An air cylinder opens and shuts each jaw of a sack gripper by way of a lever on the jaw's shaft. That lever is your part.

Put the origin on the shaft's axis. The shaft is 21.92 across, with an 8.1 mm cross hole. The cylinder's rod lies 78.7 above the axis at both ends of its travel, level and square to the shaft. Its stroke is 60, of which at least 1 should stay unused. The jaw swings 41 degrees, half to each side of upright. The rod ends in a fork with a 21 mm gap and a 12 mm pin.

The cylinder pushes with 1.7 kN, several hundred times an hour, in abrasive dust. Any slack at the shaft lets the sacks sag. Four jaws per robot, 480 levers a year.

The geometry sets the length: 78.7/cos 20.5° = 84 mm from shaft to pin, which uses 2 x 84 x sin 20.5° = 58.8 mm of the stroke.

I cut the lever by laser from 20 mm 6061-T6 plate, which leaves 0.5 mm on each side in the fork. The hub is 48 across and the end has a 15 mm radius. Bending beside the hub is about 15 MPa. The pin would wear plain aluminium, so the 14 mm hole takes a thin bronze bush. The laser leaves holes rough and tapered, so it cuts this one and the shaft's too small, and they are then finished to 14 H7 and 22 H7.

The torque is greatest with the lever upright, 1.7 x 84 = 143 N m, and passes through a shoulder screw across hub and shaft. Its 8 mm shoulder sees 143/0.022 = 6.5 kN on each side of the shaft, or 129 MPa. The hole is plain past the whole shaft, and its M6 thread lies beyond, so no thread is loaded in shear.

In 8.1 mm cross holes the screw has 0.1 mm of play in both lever and shaft, which lets the jaw turn 0.1/22 + 0.1/50 = 0.0065 rad, or 0.4 degrees, each way, and the sacks sag. So both holes are drilled 7.8 and reamed together, 0.01 mm over the screw's shoulder as measured. That leaves 0.02 mm of play at most, or 0.02/22 + 0.02/50 = 0.0013 rad, which is under 0.1 degrees. I ask the shaft's designer to drill its cross hole 7.8 instead of 8.1. Lever, shaft and screw then stay together, as spares too. The shaft also has up to 0.1 mm of play in its 22 H7 bore. Once the screw fits closely, the lever can shift there only along its own length, by 0.05 mm each way, which turns the jaw by 0.05 x tan 20.5°/84 = 0.0002 rad at most, or 0.01 degrees.

A 40 mm shoulder reaches only 5 mm into the aluminium beyond the shaft. The middles of its two seats in the hub are 31 mm apart, so it presses there with 143/0.031 = 4.6 kN on 8 x 5 mm, or 115 MPa, where about 80 is the most for a load that comes and goes. So the screw has a 50 mm shoulder, in a plain hole 50.5 deep with the thread beyond it. Its seats are 13 and 15 mm long and their middles 36 mm apart, which makes 143/0.036 = 4.0 kN on 8 x 13 mm, or 38 MPa, at the shorter one.

The model, in build123d:

```python
"""Jaw lever."""

import math
from typing import NamedTuple
from build123d import *

PITCH = {3: 0.5, 4: 0.7, 5: 0.8, 6: 1, 8: 1.25, 10: 1.5, 12: 1.75, 16: 2, 20: 2.5, 24: 2}  # M24 has the fine pitch
PLATE_T = 20
JAW_SHAFT = 22
LEVER = 84
CROSS_PIN = (8, 50, 6, 11)
CROSS_PLAY = 0.02  # at most: the hole is drilled 7.8, and reamed together with the shaft's to suit the screw
MIDDLE = [(0, 0)]


def polar(r, degrees):
    return r * math.cos(math.radians(degrees)), r * math.sin(math.radians(degrees))


def face(origin, out, x=(1, 0, 0)):
    """The plane of a face that looks toward `out`."""
    return Plane(origin, x_dir=x, z_dir=out)


def above(z, at=(0, 0)):
    return face((*at, z), (0, 0, 1))


def lathed(*profile):
    """The solid that a closed run of (diameter, z) sweeps about z."""
    with BuildPart() as part:
        with BuildSketch(Plane.XZ):
            Polygon(*[(d / 2, z) for d, z in profile], align=None)
        revolve(axis=Axis.Z)
    return part.part


class Bores(NamedTuple):
    """Equal holes, seats or spot faces, which run from a face into the metal."""
    face: Plane
    at: list
    d: float
    depth: float
    lead: float = 0
    thread: str = ""  # "blind" or "through"

    @property
    def places(self):
        return [self.face.location * Pos(*xy) for xy in self.at]

    @property
    def mouths(self):
        return [place.position for place in self.places]

    def cutters(self):
        run = [(self.d + 2 * self.lead, 0), (self.d, -self.lead)] if self.lead else [(self.d, 0)]
        run, end = run + [(self.d, -self.depth)], -self.depth
        if self.thread == "blind":
            core, end = self.d - PITCH[self.d], end - 3 * PITCH[self.d]
            run += [(core, -self.depth), (core, end)]
        cutter = lathed((0, 0), *run, (0, end))
        return [place * cutter for place in self.places]


def tapped(on, at, d, depth):
    return Bores(on, at, d, depth, thread="blind")


def bore(*features):
    """Takes the features out of the part that is being built."""
    add([cutter for feature in features for cutter in feature.cutters()], mode=Mode.SUBTRACT)


def belt(wheels, inset=0):
    """The outline of a belt laid anticlockwise round wheels (x, y, radius); a negative radius presses it in."""
    hubs, runs, edges = [(Vector(x, y), r - inset) for x, y, r in wheels], [], []
    for (a, ra), (b, rb) in zip(hubs, hubs[1:] + hubs[:1]):
        way, sine = (b - a).normalized(), (ra - rb) / (b - a).length
        out = way * sine + Vector(way.Y, -way.X) * math.sqrt(1 - sine * sine)
        runs.append((a + out * ra, b + out * rb))
    for (p, q), (r, _) in zip(runs, runs[1:] + runs[:1]):
        edges += [Edge.make_line(p, q), Edge.make_tangent_arc(q, q - p, r)]
    return Face(Wire(edges))


def plate(outline, thick, *holes):
    """A flat piece on z = 0."""
    with BuildPart() as part:
        extrude(outline, thick, dir=(0, 0, 1))
        if holes:
            bore(*holes)
    return part.part


def edgeways(x, y, angle):
    """The face of a plate's edge that looks along `angle`, at half its thickness."""
    return face((x, y, PLATE_T / 2), (*polar(1, angle), 0), (0, 0, 1))


HUB_R = 24
SHAFT_BORE = Bores(above(PLATE_T), MIDDLE, JAW_SHAFT, PLATE_T)


def cross_screw(angle):
    """A screw across a hub and its shaft, with its head toward `angle`. Its plain shoulder reaches into the hub's far side."""
    on, (d, long, size, thread_long) = edgeways(*polar(HUB_R, angle), angle), CROSS_PIN
    return [Bores(on, MIDDLE, d + CROSS_PLAY, long + 0.5), tapped(on.offset(-long - 0.5), MIDDLE, size, thread_long)]


LEVER_CROSS = cross_screw(270)
LEVER_BUSH = (12, 14, PLATE_T)  # the fork's pin turns in it
LEVER_PIN = Bores(above(PLATE_T), [(0, LEVER)], LEVER_BUSH[1], PLATE_T)

outline = [(12 - HUB_R, 12, 12), (12 - HUB_R, 12 - HUB_R, 12), (HUB_R - 12, 12 - HUB_R, 12), (HUB_R - 12, 12, 12), (0, LEVER, 15)]

result = plate(belt(outline), PLATE_T, SHAFT_BORE, LEVER_PIN, *LEVER_CROSS)
```
